- Pivot hub of a belt-tensioner arm on a mower deck.
- Runs on a fixed 16 mm shoulder screw, 25 long under its head, through two flanged bushes: 16 x 18, barrels 9 long, flanges 1 thick. Each end needs 0.5 play.
- The arm is a 10 mm plate, flush with the hub's lower end and joined to it for good.
- Side load up to 525 N from belt and spring; the belt also tilts the hub with 8 N m.
- Swings a few degrees; no greasing.
- 600 a year.

The screw leaves 25 mm. Two flanges and the play at both ends take 3, so the hub is 22 mm long. That puts the bushes at its two ends. The chamfers at the seat's mouths leave 7.5 mm of each barrel held, with the middles of these lengths 11.5 mm apart. The tilt loads each bush with 8,000 / 11.5 = 696 N, and half the side load brings that to about 960 N. On 16 x 7.5 mm it is 8 N/mm², light work for a lined bush.

The hub is a slice of 30 mm bright S235 bar, sawn to length. A 6 mm wall round the 18 mm seat is stiff enough to press bushes into, and the bar's bright surface fits the arm without turning.

Welding it to the arm would pull a finished bore out of round. The seat is therefore drilled and reamed afterwards, straight through, so that both bushes line up.

Both mouths of the seat have a chamfer of 1.5 mm x 45°. A flanged bush has a fillet of about 1 mm between barrel and flange; on a sharp edge it would hold the flange off by up to as much, which is more than the 0.5 mm play, and the arm could bind.

The model, in FreeCAD:

```python
"""Jockey hub."""

import FreeCAD as App
import Part
from FreeCAD import Vector

JOCKEY_HUB = (30, 22)
JOCKEY_SCREW = (16, 25, 18)
SEAT_CHAMFER = 1.5  # clears the fillet under a bush's flange


def make_jockey_hub():
    (d, length), seat = JOCKEY_HUB, JOCKEY_SCREW[0] + 2
    hub = Part.makeCylinder(d / 2, length)
    hub = hub.cut(Part.makeCylinder(seat / 2, length + 2, Vector(0, 0, -1)))
    rims = [e for e in hub.Edges if isinstance(e.Curve, Part.Circle) and abs(e.Curve.Radius - seat / 2) < 1e-6]
    return hub.makeChamfer(SEAT_CHAMFER, rims)


result = make_jockey_hub()
Part.show(result)
```
